Control boards sit behind the 500 V rms end of a 13.56 MHz power combiner, and an earthed screen must separate them while fan air still passes to the rear. Dimensions are in mm from the chassis centreline, from the top of the metal shelf that carries the screen, and from the cold plate's rear edge. The combiner's board is 78 wide and ends 20 behind that edge; its cores span heights 34 to 80. A live strap, 12 wide and 1 thick, drops through the shelf 28 left of centre and 27 behind the edge. A water tube, 12 in diameter, turns back behind the edge with its centreline 6.5 above the shelf, in a half circle of radius 28.25 centred 28.25 right of centre and 3 behind the edge. The shelf has two M4 threads 17 and 37 right of centre, 54 behind the edge. Amplifier modules start 2 ahead of the edge, from 41 outwards on both sides, and the top cover is 107 up. Openings may be 5 wide at most. The screen carries only its own weight; 600 are made a year.

The screen wraps the live end on three sides. A wall 102 mm wide crosses behind the combiner, and two wings run forward beside it, stopping 4 mm short of the amplifier modules. Wall and wings stand from 4 to 103 mm above the shelf, so they cover the full height of the cores.

The 5 mm limit on openings sets both edges. A screen from 16 to 94 mm would cover the cores too, but would leave 16 mm open beneath it, where the live strap passes, and 107 − 94 = 13 mm under the top cover. These edges leave 4 mm at each. The right wing has a notch 3 mm clear of the water tube; its upper corner is cut off, because a square one would leave nearly 6 mm open. Relief cuts 2 mm wide beside the foot let it bend without tearing the wall's lower edge.

The peak voltage is 500 × √2 = 707 V. The wall stays 11.5 mm from the live strap and the wings 10 mm from the combiner board, ample in air.

Eight upright slots, 56 mm long and 4 mm wide, let the fan air through at the height of the cores.

The foot is bent to the rear, away from the live parts, and sits right of centre while the strap passes on the left. Its two screws are reached from above and also earth the screen to the shelf.

It is laser cut and bent from 2 mm 5052-H32. At 13.56 MHz the current flows in the outer 0.03 mm of aluminium, so 2 mm is chosen for stiffness, not for shielding.

The model, in FreeCAD:

```python
"""Deck screen.

x runs to the right from the chassis centreline, y forward from the chassis's rear face, z up from its underside.
The cold plate's rear edge lies at y = 175, the top of the shelf at z = 111.
"""

import FreeCAD as App
import Part
from FreeCAD import Vector

CLEAR = {3: 3.4, 4: 4.5, 5: 5.5, 6: 6.6}
PCB = 1.6
T = 2
VENT_D = 4
PLATE_Y, PLATE_LENGTH, PLATE_Z, PLATE_T = 325, 300, 111, 20
PLATE_REAR, PLATE_TOP = PLATE_Y - PLATE_LENGTH / 2, PLATE_Z + PLATE_T
SPREADER_T = 10
DECK_Z = PLATE_TOP + SPREADER_T
DECK_TOP = DECK_Z + PCB
TOROID = (46, 22, 22)
PRIMARY_BUILD = 2.5
ROD_Z = PRIMARY_BUILD + TOROID[0] / 2
SCREEN_W, SCREEN_Y, SCREEN_TOP, SCREEN_FOOT = 100, 134, 214, (10, 44, 22)


def fold(points, outer, inner, way, t=T):
    """Sheet with a sharp outline extruded along way, then bent corners, inside radius one thickness."""
    sheet = Part.Face(Part.makePolygon(points + points[:1])).extrude(way)
    for corners, radius in ((inner, t), (outer, 2 * t)):
        middles = [points[i] + way * 0.5 for i in corners]
        edges = [e for e in sheet.Edges if any((e.CenterOfMass - m).Length < 0.001 for m in middles)]
        sheet = sheet.makeFillet(radius, edges)
    return sheet


def slot(x, z, length, d):
    """Upright slot through the screen, centred at x and z."""
    r, h = d / 2, (length - d) / 2
    a, b = Vector(x - r, SCREEN_Y, z - h), Vector(x - r, SCREEN_Y, z + h)
    c, e = Vector(x + r, SCREEN_Y, z + h), Vector(x + r, SCREEN_Y, z - h)
    top, bottom = Vector(x, SCREEN_Y, z + h + r), Vector(x, SCREEN_Y, z - h - r)
    outline = Part.Wire([
        Part.LineSegment(a, b).toShape(),
        Part.Arc(b, top, c).toShape(),
        Part.LineSegment(c, e).toShape(),
        Part.Arc(e, bottom, a).toShape()])
    return Part.Face(outline).extrude(Vector(0, T, 0))


left, right, foot = SCREEN_FOOT
x = SCREEN_W / 2 + T / 2
rear, front = SCREEN_Y, SCREEN_Y + T
end = PLATE_REAR - 2
low = PLATE_Z + 4

wall = fold(
    [Vector(px, py, low) for px, py in (
        (-x, rear), (x, rear), (x, end), (x - T, end),
        (x - T, front), (-x + T, front), (-x + T, end), (-x, end))],
    (0, 1), (4, 5), Vector(0, 0, SCREEN_TOP - low))

# Relief on both sides of the foot; the bracket fills the middle
relief = Part.makeBox(right - left + 2 * T, 2 * T, 2 * T, Vector(left - T, rear - T / 2, low - T))
# Notch in the right wing, 3 clear of the water tube
outline = [Vector(x - 2 * T, py, pz) for py, pz in (
    (141, low - T), (end + T, low - T), (end + T, 126.5), (147, 126.5), (141, 121))]
notch = Part.Face(Part.makePolygon(outline + outline[:1])).extrude(Vector(3 * T, 0, 0))
wall = wall.cut([relief, notch])

tab_top = PLATE_Z + T / 2 + 20
bracket = fold(
    [Vector(left, py, pz) for py, pz in (
        (SCREEN_Y - foot, PLATE_Z), (front, PLATE_Z), (front, tab_top),
        (rear, tab_top), (rear, PLATE_Z + T), (SCREEN_Y - foot, PLATE_Z + T))],
    (1,), (4,), Vector(right - left, 0, 0))

screen = wall.fuse(bracket).removeSplitter()

holes = [Part.makeCylinder(CLEAR[4] / 2, 9, Vector(px, SCREEN_Y - 13, PLATE_Z + T - 9)) for px in (17, 37)]
vents = [slot(-35 + 10 * i, DECK_TOP + ROD_Z, 56, VENT_D) for i in range(8)]
screen = screen.cut(holes + vents).removeSplitter()

result = screen
Part.show(result)
```
